Please design the piece that ties the two side rails together at the rear of a tracked washing robot and takes the pull of both belt tensioners.

Datum: centreline, glass level; y runs rearward. The rails' inner faces are at x ±230.2, with 5.5 mm holes at y 345, z 63, 101 and 122. An M6 tensioning screw on each side, at x ±216.2, z 82, pulls forward on this piece with up to 1.3 kN; its head bears at y 330. A 10 mm locknut on the forward side must be reached with a spanner from below.

It also carries a battery switch with a 22 mm neck at x 95, z 108, and two brackets, each on a pair of 4 mm rivets at x 40 ± 11 and 150 ± 11, z 126. A lead passes forward under each bracket, near z 82. Two clips are each held by one 4 mm rivet, at x 95, z 75, and on top at x −73, y 303, z 145.

Wet, up to 70 °C. We build 50 a year.

The switch, the brackets and the tensioners all want an upright panel, so this is one sheet of 3.04 mm aluminium 5052-H32, laser cut and bent. The panel stands at y 330 and runs from z 48 to 145.

A tab at each end turns rearward along the rail and holds three clinch nuts, so the screws go in from outside. The tensioning screws pass only 14 mm from the rails. That keeps the arm of their 1.3 kN short: 18 N·m at each end.

The upper flange is 45 mm deep and also carries the clip at y 303. The lower one is 20 mm deep and stops 100 mm short of each rail, which opens the way for the spanner.

Windows of 30 × 36 mm with 10 mm corners pass the leads. Two larger openings of 84 × 50 mm lie mostly on the other half. Holes close to the bends are drilled after bending, since bending would pull them out of round.

The model, in CadQuery:

```python
"""Rear cross member."""

import math
import cadquery as cq

HEAVY, PLATE = 3.04, 4.76
BEND_R = {HEAVY: HEAVY, PLATE: 7.5}  # inside
CLEAR = {3: 3.4, 4: 4.5, 5: 5.5, 6: 6.6, 8: 9, 10: 11}
CLINCH_HOLE = {4: 5.4, 5: 6.4}
RIVET_HOLE = {3: 3.1, 4: 4.1}
SIDES = (-1, 1)
AXLE_Z = 82
RAIL_X = 235
RAIL_IN = RAIL_X - PLATE
RAIL_Y = 330
CROSS_TOP = 145
CROSS_LIP = 20
CROSS_TAB = 22.5
PANEL_LOW, REAR_BOLTS = 48, [(345, 63), (345, 101), (345, 122)]
ISOLATOR_AT = (95, 108)
SWITCH_HOLE = 22.3
SHELF_XS = (150, 40)
SHELF_RIVET = (11, 126)
LEAD_WINDOW = (30, 36, 10)
LEAD_WINDOW_Z = 82
JACK_X = RAIL_IN - 14
CLIP_EAR = 13

INNER = BEND_R[HEAVY]
OUTER = INNER + HEAVY
DIAGONAL = math.sqrt(0.5)


def flange(end, z, deep, up):
    """A flange with its bend, forward from the top (up 1) or bottom (up -1) of the web."""
    y, bend_y, bend_z = RAIL_Y, RAIL_Y - OUTER, z - up * OUTER
    return (
        cq.Workplane("YZ")
        .moveTo(y, bend_z)
        .threePointArc((bend_y + OUTER * DIAGONAL, bend_z + up * OUTER * DIAGONAL), (bend_y, z))
        .lineTo(y - deep, z)
        .lineTo(y - deep, z - up * HEAVY)
        .lineTo(bend_y, z - up * HEAVY)
        .threePointArc((bend_y + INNER * DIAGONAL, bend_z + up * INNER * DIAGONAL), (y - HEAVY, bend_z))
        .close()
        .extrude(end, both=True)
        .edges("|Z")
        .fillet(2)
    )


def rail_tab():
    """The right-hand tab with its bend, back along the rail."""
    x, tab = RAIL_IN, RAIL_Y + CROSS_TAB
    low, high = PANEL_LOW + 7, CROSS_TOP - 14
    bend_x, bend_y = x - OUTER, RAIL_Y + INNER
    return (
        cq.Workplane("XY", origin=(0, 0, low))
        .moveTo(bend_x, RAIL_Y - HEAVY)
        .threePointArc((bend_x + OUTER * DIAGONAL, bend_y - OUTER * DIAGONAL), (x, bend_y))
        .lineTo(x, tab)
        .lineTo(x - HEAVY, tab)
        .lineTo(x - HEAVY, bend_y)
        .threePointArc((bend_x + INNER * DIAGONAL, bend_y - INNER * DIAGONAL), (bend_x, RAIL_Y))
        .close()
        .extrude(high - low)
        .edges("|X")
        .fillet(2)
    )


def web_holes(d, places):
    """Cutters for holes through the web, at places (x, z)."""
    return cq.Workplane("XZ", origin=(0, RAIL_Y, 0)).pushPoints(places).circle(d / 2).extrude(HEAVY)


def web_windows(width, height, radius, places):
    """Cutters for rounded windows through the web, at places (x, z)."""
    return (
        cq.Workplane("XZ", origin=(0, RAIL_Y, 0))
        .pushPoints(places)
        .rect(width, height)
        .extrude(HEAVY)
        .edges("|Y")
        .fillet(radius)
    )


SHELF_RIVETS = [(x + way * SHELF_RIVET[0], SHELF_RIVET[1]) for x in SHELF_XS for way in SIDES]


def make_rear_cross_member():
    """Carries the isolator and the two shelves, and takes the pull of the jack screws"""
    web = (
        cq.Workplane("XZ", origin=(0, RAIL_Y, (PANEL_LOW + CROSS_TOP) / 2))
        .rect(2 * (RAIL_IN - OUTER), CROSS_TOP - PANEL_LOW - 2 * OUTER)
        .extrude(HEAVY)
    )
    tab = rail_tab()
    member = (
        web.union(flange(RAIL_IN - 8, CROSS_TOP, 45, 1))
        # the lower flange stops short, so that a spanner reaches the locknuts from below
        .union(flange(RAIL_IN - 100, PANEL_LOW, CROSS_LIP, -1))
        .union(tab)
        .union(tab.mirror("YZ"))
    )
    rail_bolts = cq.Workplane("YZ").pushPoints(REAR_BOLTS).circle(CLINCH_HOLE[5] / 2).extrude(RAIL_X, both=True)
    flange_clip = (
        cq.Workplane("XY", origin=(0, 0, CROSS_TOP))
        .center(-60 - CLIP_EAR, 303)
        .circle(RIVET_HOLE[4] / 2)
        .extrude(-HEAVY)
    )
    return (
        member.cut(rail_bolts)
        .cut(web_holes(CLEAR[6], [(s * JACK_X, AXLE_Z) for s in SIDES]))
        .cut(web_holes(SWITCH_HOLE, [ISOLATOR_AT]))
        .cut(web_holes(RIVET_HOLE[4], SHELF_RIVETS + [(ISOLATOR_AT[0], 62 + CLIP_EAR)]))
        .cut(flange_clip)
        .cut(web_windows(84, 50, 10, [(-85 + s * 50, 98) for s in SIDES]))
        .cut(web_windows(*LEAD_WINDOW, [(u, LEAD_WINDOW_Z) for u in SHELF_XS]))
    )


result = make_rear_cross_member()
```
